We need the side plate of a drone's landing leg. Two stand 16 mm apart, one each side of an arm, under and around its motor. Measure u outward along the arm from the motor's axis, and height from the floor.

The arm fills heights 81 to 86 and has square tabs, 2 mm proud, at u −33 to −25 and 17 to 27. A 2 mm cross web joins the pair; its middle plane meets the floor at u = 24 and leans outward 2.5°. Its tabs lie 7 to 15, 38 to 48 and 68 to 78 mm up that line.

The arm and the motor on it are 28 mm wide from u −19 to 13, the arm's rounded inside corners run on to −19.6 and 13.8, and the propeller sweeps at 103. A hard landing puts 32 N on the leg, all of it on one plate if that touches first. Wet grass, outdoors. Eight a drone, 16,000 a year.

The load runs in the plate's own plane, which suits 2 mm phenolic laminate: light, little harmed by wet grass, and quick to rout from sheet. Two millimetres also brings the arm's tabs flush with the outer face.

The outer post goes from the floor to 101 mm, about 2 mm under the propeller. By rising past the arm it closes the slot round the outer tab and leaves room for a spacer above. A branch runs inward under the motor to the second tab, so the leg cannot rock on the arm.

The post's inner edge runs from (15.5, 101) to (13.5, 71). Beside the arm's underside it stands at u = 14.2 and clears the arm's rounded corner by 0.36 mm, so the plate lies flat on the arm. An edge 1 mm further in would foul that corner by 0.14 mm. Between the edge and the outer slot's reliefs at least 2.1 mm of laminate is left.

The arm's slots have 0.2 mm of play and drilled 1.5 mm reliefs, so square tabs seat. The web's slots are 2.2 mm wide with round ends, made long enough for its square tabs. Four 3.4 mm holes take M3 screws into spacers that tie the pair together. At the lower hole about 6.4 × 2 mm is left beside the hole and web slot: 32 / 12.8 = 2.5 MPa.

The part in FreeCAD (millimetres):

```python
"""Leg side."""

import math
import FreeCAD as App
import Part
from FreeCAD import Vector

M3_CLEAR = 3.4
PLATE_T = 2
ARM_T = 5
ARM_Z = 81  # underside of the arms
ARM_TOP = ARM_Z + ARM_T
SLOT_PLAY = 0.2  # over the sheet as measured; the cutter's offset sets it for each batch
RELIEF_D, RELIEF_IN = 1.5, 0.45  # relieved corners let square tabs seat
ARM_TABS = ((-33, -25), (17, 27))
LEG_H = 101
LEG_LEAN = 2.5
WEB_U, WEB_MARGIN = 24, 3.2  # the web's middle plane at the floor, and the side's edge outside it
WEB_TABS = ((7, 15), (38, 48), (68, 78))
LEG_OUTLINE = (  # along the arm, height, corner radius; from the outer post round to the foot
    (15.5, LEG_H, 3), (13.5, 71, 4), (-18.5, 74.5, 4), (-23, 94, 3), (-39, 94, 4), (-31, 70, 5),
    (11.5, 59, 7), (17.5, 0, 3))
LEG_CORNER = 3
LEG_SCREWS = ((26.5, 96.5), (-33.5, 90.5), (11.5, 65.5), (20.5, 15.5))


def tan(degrees):
    return math.tan(math.radians(degrees))


def rounded(corners):
    """A face through corners (x, y) or (x, y, radius)."""
    turns = []
    for a, b, c in zip(corners[-1:] + corners[:-1], corners, corners[1:] + corners[:1]):
        corner = Vector(*b[:2])
        if len(b) == 2 or not b[2]:
            turns.append([corner])
            continue
        r = b[2]
        back, ahead = (Vector(*a[:2]) - corner).normalize(), (Vector(*c[:2]) - corner).normalize()
        half = back.getAngle(ahead) / 2
        reach = r / math.tan(half)
        middle = corner + (back + ahead).normalize() * (r / math.sin(half) - r)
        turns.append([corner + back * reach, middle, corner + ahead * reach])
    edges = []
    for before, turn in zip(turns[-1:] + turns[:-1], turns):
        edges.append(Part.LineSegment(before[-1], turn[0]).toShape())
        if len(turn) == 3:
            edges.append(Part.Arc(*turn).toShape())
    return Part.Face(Part.Wire(edges))


def reliefs(corners, pocket=False):
    """Centres of the drilled reliefs in the sharp inside corners of an anticlockwise outline."""
    centres = []
    for a, b, c in zip(corners[-1:] + corners[:-1], corners, corners[1:] + corners[:1]):
        corner = Vector(*b[:2])
        back, ahead = (Vector(*a[:2]) - corner).normalize(), (Vector(*c[:2]) - corner).normalize()
        if (len(b) == 2 or not b[2]) and (back.cross(ahead).z > 0) != pocket:
            centre = corner + (back + ahead) * RELIEF_IN
            centres.append((centre.x, centre.y))
    return centres


def oblong(x0, x1, y0, y1):
    return [(x0, y0), (x1, y0), (x1, y1), (x0, y1)]


def slot(x0, x1, width):
    """A round-ended slot along x, with the centres of its ends at x0 and x1."""
    r = width / 2
    return Part.Face(Part.Wire([
        Part.LineSegment(Vector(x0, -r, 0), Vector(x1, -r, 0)).toShape(),
        Part.Arc(Vector(x1, -r, 0), Vector(x1 + r, 0, 0), Vector(x1, r, 0)).toShape(),
        Part.LineSegment(Vector(x1, r, 0), Vector(x0, r, 0)).toShape(),
        Part.Arc(Vector(x0, r, 0), Vector(x0 - r, 0, 0), Vector(x0, -r, 0)).toShape(),
    ]))


def plate(outline, thickness, cutouts=(), holes=()):
    """A flat piece: its outline and cut-outs as faces, and its round holes (diameter, places)."""
    up = Vector(0, 0, thickness)
    flat = outline.extrude(up)
    for cutout in cutouts:
        flat = flat.cut(cutout.extrude(up))
    for d, places in holes:
        for x, y in places:
            flat = flat.cut(Part.makeCylinder(d / 2, thickness, Vector(x, y, 0)))
    return flat.removeSplitter()


def leg_side_plan():
    """x runs along the arm from the motor's axis, y up from the floor."""
    edge = WEB_U + WEB_MARGIN
    corners = [*LEG_OUTLINE, (edge, 0, LEG_CORNER), (edge + LEG_H * tan(LEG_LEAN), LEG_H, LEG_CORNER)]
    play = SLOT_PLAY / 2
    arm_slots = [oblong(a - play, b + play, ARM_Z - play, ARM_TOP + play) for a, b in ARM_TABS]
    lean = App.Placement(Vector(WEB_U, 0, 0), App.Rotation(Vector(0, 0, 1), 90 - LEG_LEAN))
    web_slots = [slot(a + SLOT_PLAY, b - SLOT_PLAY, PLATE_T + SLOT_PLAY).transformed(lean.toMatrix())
                 for a, b in WEB_TABS]
    return dict(outline=rounded(corners), thickness=PLATE_T, cutouts=[rounded(s) for s in arm_slots] + web_slots,
                holes=[(M3_CLEAR, LEG_SCREWS), (RELIEF_D, [p for s in arm_slots for p in reliefs(s, True)])])


result = plate(**leg_side_plan())
Part.show(result)
```
